A toothed belt wanders sideways on its pulley, and a ring on each side has to keep it on. There are four per axis, 1,200 a year.

The ring fills the 3 mm between the pulley's toothed face (datum) and a ball bearing, on a 40.01 mm journal. The bearing's inner ring turns with the pulley and is 48 mm across; everything outside that stands still and must not be touched. The belt's pitch line runs at radius 28.0 mm and its back at 29.6 mm. The housing round it all is bored to 68 mm.

The side force from the belt is small but constant, and the belt's edge must not be cut. Once the bearing is pressed on, the ring cannot come off.

The ring does two jobs: it guides the belt and spaces the bearing. So it has a thin disc and a narrow hub. The disc is 60 mm across and 1.5 mm thick. It stands 0.4 mm above the belt's back and keeps 4 mm from the housing. From the pitch line outward its face falls back by 0.5 mm, which leads the belt in without a sharp edge.

The hub takes up the rest of the 3 mm. It is 46 mm across, inside the 48 mm inner ring, so it touches only what turns with it; the disc stays 1.5 mm off the bearing's fixed parts. The 40.1 mm bore slides on the journal, since the bearing holds the ring in place.

Turned from 6061-T6 tube in one chucking, it wastes little metal and needs no second set-up.

CAD program (CadQuery, mm):

```python
"""Pulley flange."""

from math import pi
import cadquery as cq

PITCH = 8
TEETH = 22
PITCH_R = TEETH * PITCH / (2 * pi)
FLANGE_D, FLANGE_T, FLANGE_HUB, FLANGE_L, FLANGE_BORE = 60, 1.5, 46, 3, 40.1
FLANGE_OUTLINE = ((FLANGE_BORE / 2, 0), (PITCH_R, 0), (FLANGE_D / 2, 0.5), (FLANGE_D / 2, FLANGE_T), (FLANGE_HUB / 2, FLANGE_T),
                  (FLANGE_HUB / 2, FLANGE_L), (FLANGE_BORE / 2, FLANGE_L))

flange = (
    cq.Workplane("XZ")
    .polyline(FLANGE_OUTLINE)
    .close()
    .revolve(360, (0, 0, 0), (0, 1, 0))
)

result = flange
```
